Users swap the battery of this washing robot on the roof, so its cover must open by hand. Datum: the boom post's axis at deck level, x forward, z up, mm.

The battery fills x −258 to −62, y ±88, and its grip rises to z 62. A bridge bar 44.5 wide and 12.7 high crosses at x 0. The boom sweeps at z 105 and above; its head and tail turn about the post.

Two hinges have pins at x −339, z 5, y ±148; each cover leaf has two 4 mm rivets 16 apart, 14 from the pin. M5 threads for hand screws wait at x −60, y ±224. Carrying handles start at y ±213. A strap from y −124, z 69 stops the cover at 84 degrees.

Behind the hinges, pivot blocks reach z 28 within y ±77, their screws' heads y ±83, and a 38 wide arm between them swings up 35 degrees. With the robot at rest the arm stands near 5 degrees. Spray falls on the cover; the battery is sealed to IP65, and the hull under it drains. 60 a year.

The cover must clear a 62 mm battery grip and stay under a boom at 105 mm. I set its top at 87 mm, which leaves 18 mm below the boom.

It is 1.5 mm 5052 sheet, laser-cut, folded and powder-coated. Top, sides, end and back are one blank with narrow open seams at the corners, so nothing is welded. The sides slope from y 128 at the top to y 207 at the deck, inside the handles. Two tabs at their feet reach out to the hand screws, with 6.5 mm holes that absorb folding error.

The upright back stops 4 mm above the bridge. A notch 64 mm wide in it and in the top's edge lets the cover swing past the boom's head. The rear panel has a stepped window: 172 mm wide low down for the pivot blocks, and 54 mm wide above for the arm. Fully open, the cover clears the arm only up to about 10 degrees above level; with the arm right up, the cover strikes it at about 65 degrees. So the arm must be down before the cover is opened, and stay down until it is shut. Rivet holes for the hinges lie on either side of it.

The part in FreeCAD (millimetres):

```python
"""Battery cover, drawn turned half round: x runs rearward from the boom post's axis, y to the right, and deck level is at z 157.04."""

import math
import FreeCAD as App
import Part
from FreeCAD import Vector

THIN = 1.52
SHEET = 3.04
FRAME_T = 9.53
HULL_Y = 229
RIM_Z = 154
FRAME_Y = HULL_Y - FRAME_T / 2
DECK_Z = RIM_Z + SHEET
CORNER_NOTCH = (22, 10)
BRIDGE_W = 44.45
COVER_Z, COVER_GAP, COVER_TOP_Y, COVER_FOOT_Y, COVER_R = 244, 19, 128, 207, 1.6
REAR_COVER_X = (308, 334)
COVER_TAB_X, COVER_TAB_W = 60, 30
HINGE_Y, HINGE_LIFT, HINGE_HOLE = 148, 5, (14, 8)
REAR_SLOPE = math.atan2(COVER_Z - THIN - DECK_Z, REAR_COVER_X[1] - REAR_COVER_X[0])
HINGE_X = -REAR_COVER_X[1] + HINGE_LIFT / math.tan(REAR_SLOPE) - (HINGE_LIFT + THIN) / math.sin(REAR_SLOPE)
COVER_WINDOW = ((172, 44), (54, 66))  # widths and heights of the stepped window for the pivot blocks and the lowered arm
HEAD_NOTCH = (29, 32)  # from the post: the cover swings past the boom's head and tail
STAY_Y = -124
STAY_Z = 226
X = Vector(1, 0, 0)
Z = Vector(0, 0, 1)


def outline(*points):
    """A sheet of the cover's thickness that stands on a polygon in XY."""
    corners = [Vector(x, y, 0) for x, y in points]
    return Part.Face(Part.makePolygon(corners + corners[:1])).extrude(Z * THIN)


def upright(sheet):
    """The edges through the thickness of a sheet in XY."""
    return [e for e in sheet.Edges if e.BoundBox.ZLength > THIN / 2]


def bend(parts, panel, a, b, angle, t=THIN, r=COVER_R):
    """Adds a bend to the left of the edge a to b of a panel, upward if the angle is positive, and gives the plane of the flange."""
    a, b = Vector(*a), Vector(*b)
    way, half = b - a, (b - a).Length / 2
    edge = panel * App.Placement((a + b) * 0.5, App.Rotation(Z, math.degrees(math.atan2(way.y, way.x))))
    height = t + r if angle > 0 else -r
    section = Part.Face(Part.makePolygon([Vector(-half, 0, 0), Vector(half, 0, 0), Vector(half, 0, t), Vector(-half, 0, t), Vector(-half, 0, 0)]))
    solid = section.revolve(Vector(0, 0, height), Vector(math.copysign(1, angle), 0, 0), abs(angle))
    parts.append(solid.transformed(edge.toMatrix()))
    return edge * App.Placement(Vector(0, 0, 0), App.Rotation(X, angle), Vector(0, 0, height))


def cover_shell(parts, top_x, foot_x, notch=None):
    """Top, sloping sides with their tabs, sloping end and upright back of a cover; gives the end's plane, its slope and the length to its foot."""
    height, side_run, end_run, relief, seam = COVER_Z - THIN - DECK_Z, COVER_FOOT_Y - COVER_TOP_Y, foot_x - top_x, 1.5, 0.2
    side_slope, end_slope = math.atan2(height, side_run), math.atan2(height, end_run)
    side_back, end_back = COVER_R * math.tan(side_slope / 2), COVER_R * math.tan(end_slope / 2)
    x0, x1, y1 = COVER_GAP + COVER_R, top_x - end_back, COVER_TOP_Y - side_back
    top = App.Placement(Vector(0, 0, COVER_Z - THIN), App.Rotation())
    panel = outline((x0 + relief, -y1), (x1 - relief, -y1), (x1, -y1 + relief), (x1, y1 - relief),
                    (x1 - relief, y1), (x0 + relief, y1), (x0, y1 - relief), (x0, -y1 + relief))
    parts.append(panel.transformed(top.toMatrix()))
    slant, middle = math.hypot(height, side_run), (x0 + x1) / 2
    hem = slant - side_back - (COVER_R + THIN) * math.tan(side_slope / 2)
    hip = lambda v: top_x + end_run * (v + side_back) / slant - seam
    corner = [(hip(hem - notch[1]), hem - notch[1]), (hip(hem) - notch[0], hem - notch[1]), (hip(hem) - notch[0], hem)] if notch else [(hip(hem), hem)]
    for side in (-1, 1):
        plane = bend(parts, top, *[(x0 + relief, side * y1), (x1 - relief, side * y1)][::side], -math.degrees(side_slope))
        panel = outline(*[(side * (x - middle), v) for x, v in ((x0 + relief, 0), (x1 - relief, 0), (hip(relief), relief), *corner, (BRIDGE_W / 2 + 2, hem),
                                                                (BRIDGE_W / 2 + 2, hem - 22), (COVER_GAP + seam, hem - 22), (COVER_GAP + seam, relief))])
        parts.append(panel.transformed(plane.toMatrix()))
        tab = bend(parts, plane, (side * (COVER_TAB_X - middle) - COVER_TAB_W / 2, hem), (side * (COVER_TAB_X - middle) + COVER_TAB_W / 2, hem), math.degrees(side_slope))
        panel = Part.makeBox(COVER_TAB_W, 25, THIN, Vector(-COVER_TAB_W / 2, 0, 0))
        panel = panel.makeFillet(5, [e for e in upright(panel) if e.CenterOfMass.y > 24])
        panel = panel.cut(Part.makeCylinder(6.5 / 2, THIN, Vector(0, FRAME_Y - abs(tab.Base.y), 0)))
        parts.append(panel.transformed(tab.toMatrix()))
    end_hem = math.hypot(height, end_run) - end_back - (COVER_R + THIN) * math.tan(end_slope / 2)
    for x, way, slope, back, length in ((x0, 1, math.pi / 2, COVER_R, height - 18), (x1, -1, end_slope, end_back, end_hem)):
        plane = bend(parts, top, (x, -way * (y1 - relief)), (x, way * (y1 - relief)), -math.degrees(slope))
        half = [(y1 - relief, 0), *[(COVER_TOP_Y + side_run * (v + back) * math.sin(slope) / height - seam, v) for v in (relief, length)]]
        panel = outline(*half, *[(-u, v) for u, v in half[::-1]])
        parts.append(panel.transformed(plane.toMatrix()))
    return plane, math.degrees(end_slope), end_hem


parts = []
tail, _, hem = cover_shell(parts, *REAR_COVER_X, CORNER_NOTCH)
cover = parts[0].multiFuse(parts[1:]).removeSplitter()

axis = tail.inverse().multVec(Vector(-HINGE_X, 0, DECK_Z + HINGE_LIFT)).y
(wide, low), (narrow, high) = COVER_WINDOW
half = [(wide / 2, hem + 2), (wide / 2, hem + 2 - low), (narrow / 2, hem + 2 - low), (narrow / 2, hem + 2 - high)]
window = outline(*half, *[(-u, v) for u, v in half[::-1]])
window = window.makeFillet(1.5, upright(window))
holes = [Part.makeCylinder(2.1, THIN, Vector(side * HINGE_Y + k * HINGE_HOLE[1], axis - HINGE_HOLE[0], 0)) for side in (-1, 1) for k in (-1, 1)]
for tool in [window] + holes:
    cover = cover.cut(tool.transformed(tail.toMatrix()))

cover = cover.cut(Part.makeCylinder(4.2 / 2, THIN, Vector(COVER_GAP - THIN, -STAY_Y, STAY_Z), X))
cover = cover.cut(Part.makeBox(HEAD_NOTCH[0], 2 * HEAD_NOTCH[1], COVER_Z - DECK_Z, Vector(0, -HEAD_NOTCH[1], DECK_Z)))

result = cover.removeSplitter()
Part.show(result)
```
